A spray boom on a drone folds up by hand for transport. This part holds its root on a fixed rail.

Origin on the rail's axis, x along the spread boom:
- The rail is a 16 mm tube running across, with an M4 bolt through it at right angles to the boom. This part is also bonded to the rail with epoxy, in a jig, so that the bolt's play can't let the boom droop.
- The boom is a 14 mm tube whose root is at x = 17. It pivots on a 5 mm bolt at x = 25.
- A 5 mm pull pin crosses the boom 22 mm beyond the pivot and locks it, spread or folded 70° up. The pin's grip is 25 mm.
- The boom must rest on a stop at both ends, so that the pin goes in easily.
- Loads: 3.5 N m of own weight, plus 20 N at the tip, 1,485 mm from the pivot.
- A tank is 15 mm inboard of the rail's axis.
- 200 a year.

The pin's grip sets the width: a 24 mm block of 6061. A 14.2 mm slot leaves cheeks of 4.9 mm.

Under the spread boom, from x = 36 to 56, a 5 mm bridge joins the cheeks and is the lower stop. Its outer lower corner is rounded, so I count only the first 14 mm. With a push down on the tip that takes (29.7 + 3.5) N m / 25 mm, about 1,330 N, which bends it to some 81 MPa. Between x = 11.5 and 36 the slot is open below, because the boom's root swings down there as the tip goes up.

The cheeks grow into ears above the pivot. They hold the second lock hole, 22 mm from the pivot at 70°, and a reamed seat for a 4 mm dowel that stops the folded boom. If the 20 N push the folded tip inboard, the dowel takes 29.7 N m / 18 mm, about 1,650 N. Over the 14.2 mm slot that bends it to some 930 MPa, too much for a soft dowel, which yields at about half of that. So it is a through-hardened one, ISO 8734 type A, 4 x 24, which yields only well above 1,200 MPa.

Rail bore and all pin holes are milled in one set-up, so the pin lines up in both positions.

CAD program (build123d, mm):

```python
"""Boom fork. The boom pivots between the cheeks, from the bridge below to the stop pin across the ears."""

import math
from build123d import *

CLEAR = {2: 2.4, 3: 3.4, 4: 4.5, 5: 5.5}  # clearance holes, by thread
EDGE = 0.5  # lead-in chamfers
TUBE_PLAY = 0.2  # of a drawn tube in a machined bore
PIN_PRESS = 0.02  # a dowel's seat is reamed this much under it
BASE_D = 16  # the rail
DOWEL_D = 4  # the stop pin, through-hardened: ISO 8734 type A, 4 x 24
DOWEL_SEAT = DOWEL_D - PIN_PRESS
BOOM_FOLD = 70
INNER_D = 14
FORK_W, FORK_L, FORK_SLOT, FORK_SLOT_U, FORK_BRIDGE_U, FORK_BORE = 24, 56, INNER_D + TUBE_PLAY, 11.5, 36, BASE_D + TUBE_PLAY
FORK_R, FORK_EAR_U, FORK_SLOT_R, STOP_ARM = 6, 19, 5.2, 18
PIVOT_U = 25
LOCK_U = 47
PIN_HOLE = 5.1
ALONG_Y = Rot(-90, 0, 0)


def polar(r, angle):
    return r * math.cos(math.radians(angle)), r * math.sin(math.radians(angle))


FOLD_LOCK = Vector(PIVOT_U, 0) + polar(LOCK_U - PIVOT_U, BOOM_FOLD)  # where the lock pin holds the folded boom
FOLD_STOP = Vector(PIVOT_U, 0) + polar(STOP_ARM, BOOM_FOLD) + polar((INNER_D + DOWEL_D) / 2, BOOM_FOLD + 90)  # the pin that it meets there


def wrapped(circles, grow=0):
    """All that a taut band encloses round circles (x, y, r), listed anticlockwise."""
    corners = []
    for (x0, y0, r0), (x1, y1, r1) in zip(circles, circles[1:] + circles[:1]):
        out = math.degrees(math.atan2(y1 - y0, x1 - x0) - math.acos((r0 - r1) / math.hypot(x1 - x0, y1 - y0)))
        corners.append((Vector(x0, y0) + polar(r0 + grow, out), Vector(x1, y1) + polar(r1 + grow, out)))
    with BuildSketch() as inside:
        with BuildLine():
            for (start, end), (following, _) in zip(corners, corners[1:] + corners[:1]):
                Line(start, end)
                TangentArc(end, following, tangent=end - start)
        make_face()
    return inside.sketch


def fork_outline():
    """Seen from the side: the rail passes through the origin and the boom leaves along +x; the ear holds it folded."""
    level = FORK_W / 2 - FORK_R
    with BuildSketch() as outline:
        with Locations((-FORK_W / 2, 0)):
            RectangleRounded(FORK_L + FORK_W / 2, FORK_W, FORK_R, align=(Align.MIN, Align.CENTER))
        add(wrapped([(FORK_EAR_U, level, FORK_R), (FORK_L - FORK_R, level, FORK_R), (FOLD_LOCK.X, FOLD_LOCK.Y, FORK_R), (FOLD_STOP.X, FOLD_STOP.Y, FORK_R)]))
        fillet(outline.vertices().sort_by_distance((FORK_EAR_U - FORK_R, FORK_W / 2, 0))[0], FORK_R)
    return outline.sketch


def fork_slot(end):
    with BuildSketch() as slot:
        with Locations((FORK_SLOT_U, 0)):
            RectangleRounded(end - FORK_SLOT_U, FORK_SLOT, FORK_SLOT_R, align=(Align.MIN, Align.CENTER))
    return slot.sketch


with BuildPart() as fork:
    extrude(Plane.XZ * fork_outline(), amount=FORK_W / 2, both=True)
    extrude(Pos(0, 0, -INNER_D / 2) * fork_slot(FORK_L + 10), amount=2 * FORK_W, mode=Mode.SUBTRACT)
    extrude(fork_slot(FORK_BRIDGE_U), amount=-FORK_W, mode=Mode.SUBTRACT)
    for u, w, d in ((0, 0, FORK_BORE), (PIVOT_U, 0, PIN_HOLE), (LOCK_U, 0, PIN_HOLE), (FOLD_LOCK.X, FOLD_LOCK.Y, PIN_HOLE), (FOLD_STOP.X, FOLD_STOP.Y, DOWEL_SEAT)):
        with Locations(Pos(u, 0, w) * ALONG_Y):
            Cylinder(d / 2, FORK_W, mode=Mode.SUBTRACT)
    chamfer([e for e in fork.edges().filter_by(GeomType.CIRCLE) if e.radius > BASE_D / 2], EDGE)
    Cylinder(CLEAR[4] / 2, FORK_W, mode=Mode.SUBTRACT)

result = fork.part
```
